- Purpose: takes the drive for a robot's tool axis from a belt pulley, through the hollow wrist pivot, to a mitre gear.
- Distances run along the shaft from the point where the two gear axes cross.
- Mitre gear: bore 10 mm, from about 12 to its back at 28, hub reamed for a 3 mm cross pin at 23.5. A shim, nominally 0.5, must be able to set its mesh.
- Two ball bearings 15 x 32 x 9, at 30 to 39 and 57.5 to 66.5, with a loose spacer between their inner rings. The first takes the gear's thrust, which points toward the pulley.
- Pulley: bore 14, 14 long, from 66.5, with a 5 x 5 x 10 key, and an M4 screw with washer on the end.
- 3.8 N m at most, 5,000 rpm.
- 400 a year.

Everything on this shaft has to be clamped or pinned in its place along the axis, so the steps follow the order of assembly.

The middle is 15.01, a light press fit for both bearings. A collar of 19 stands from 28 to 29.5. The gear's back rests on one side of it, and the 0.5 shim and the first bearing on the other, so the gear's thrust goes straight into that bearing.

The bearing seat ends at 65.5, 1 short of the second bearing's face. The pulley therefore presses on the inner ring, and one M4 end screw clamps pulley, rings and spacer against the collar. The pulley's seat ends at 79.5, 1 inside the pulley, for the same reason.

A seat only 0.2 short is too little. Each bearing may be 0.12 narrower than 9, which takes 0.24, and a shim of 0.3 instead of 0.5 takes another 0.2. The pulley then lands on the shaft 0.24 before it reaches the ring, and the screw clamps neither rings nor spacer. Of the 1 that the shaft has at both places, narrow bearings and the thinnest shim take less than 0.24 + 0.5 = 0.74.

The gear sits on 9.98. Its cross pin carries 3.8 / 0.010 = 380 N at each side, or 54 MPa in shear.

The shaft is turned from 22 mm 42CrMo4 bar, its keyseat is milled, and the pin hole is reamed to 2.98 for a tight pin.

The part in CadQuery (millimetres):

```python
"""Cross shaft."""

import cadquery as cq

TIGHT = 0.02  # interference of pins
BEARING_FIT = 0.01  # interference of a ball bearing's inner ring; its outer ring slides in an H7 bore
PITCH = {2: 0.4, 3: 0.5, 4: 0.7, 5: 0.8, 6: 1, 8: 1.25, 10: 1.5, 12: 1.75}
DRILL_POINT = 0.3  # x d, at 118 degrees

KEY_DEPTH = {5: (3, 2.3), 6: (3.5, 2.8)}  # DIN 6885: in the shaft, in the hub
KEY_FROM = 2  # from the face where the pulley begins

PULLEY_SHAFT, PULLEY_KEY = (14, 13.5), (5, 10)  # diameter, length
MITRE_BORE = 10
MITRE_BACK = 28
MITRE_PIN_AT = 23.5
MITRE_PIN = (3, 20)
BEARING_6002 = (15, 32, 9)
SHIM = 0.5  # of the mitre gears; it is chosen at assembly, to set their backlash
BEARINGS_END = 66.5
TRUNNION_START = 30

# The bearing seat ends 1 before the pulley, and the shaft 1 inside it, so that the end screw clamps the rings even with narrow bearings and a thin shim
START = 12
COLLAR_END = TRUNNION_START - SHIM
SEAT_END = BEARINGS_END - 1
END = BEARINGS_END + PULLEY_SHAFT[1] - 0.5
EDGE = 0.3  # chamfer of the exposed corners

mitre_r = (MITRE_BORE - 0.02) / 2
collar_r = 19 / 2
seat_r = (BEARING_6002[0] + BEARING_FIT) / 2
pulley_r = (PULLEY_SHAFT[0] - 0.02) / 2

shaft = (
    cq.Workplane("XZ")
    .polyline([
        (0, START),
        (mitre_r - EDGE, START),
        (mitre_r, START + EDGE),
        (mitre_r, MITRE_BACK),
        (collar_r - EDGE, MITRE_BACK),
        (collar_r, MITRE_BACK + EDGE),
        (collar_r, COLLAR_END - EDGE),
        (collar_r - EDGE, COLLAR_END),
        (seat_r, COLLAR_END),
        (seat_r, SEAT_END - EDGE),
        (seat_r - EDGE, SEAT_END),
        (pulley_r, SEAT_END),
        (pulley_r, END - EDGE),
        (pulley_r - EDGE, END),
        (0, END),
    ])
    .close()
    .revolve(360, (0, 0), (0, 1))
)

# Keyseat of the pulley
key_floor = PULLEY_SHAFT[0] / 2 - KEY_DEPTH[PULLEY_KEY[0]][0]
keyseat = (
    cq.Workplane("YZ", origin=(key_floor, 0, BEARINGS_END + KEY_FROM + PULLEY_KEY[1] / 2))
    .slot2D(PULLEY_KEY[1], PULLEY_KEY[0], 90)
    .extrude(PULLEY_KEY[0])
)

# Tapped hole of the end screw
SCREW, SCREW_DEPTH = 4, 10
drill = SCREW - PITCH[SCREW]
drill_depth = SCREW_DEPTH + 2 * PITCH[SCREW]
screw_hole = (
    cq.Workplane("XZ", origin=(0, 0, END))
    .polyline([
        (0, 0),
        (SCREW / 2, 0),
        (SCREW / 2, -SCREW_DEPTH),
        (drill / 2, -SCREW_DEPTH),
        (drill / 2, -drill_depth),
        (0, -drill_depth - DRILL_POINT * drill),
    ])
    .close()
    .revolve(360, (0, 0), (0, 1))
)

# Reamed hole of the mitre gear's pin
pin_hole = (
    cq.Workplane("YZ", origin=(-MITRE_BORE / 2, 0, MITRE_PIN_AT))
    .circle((MITRE_PIN[0] - TIGHT) / 2)
    .extrude(MITRE_BORE)
)

result = shaft.cut(keyseat).cut(screw_hole).cut(pin_hole)
```
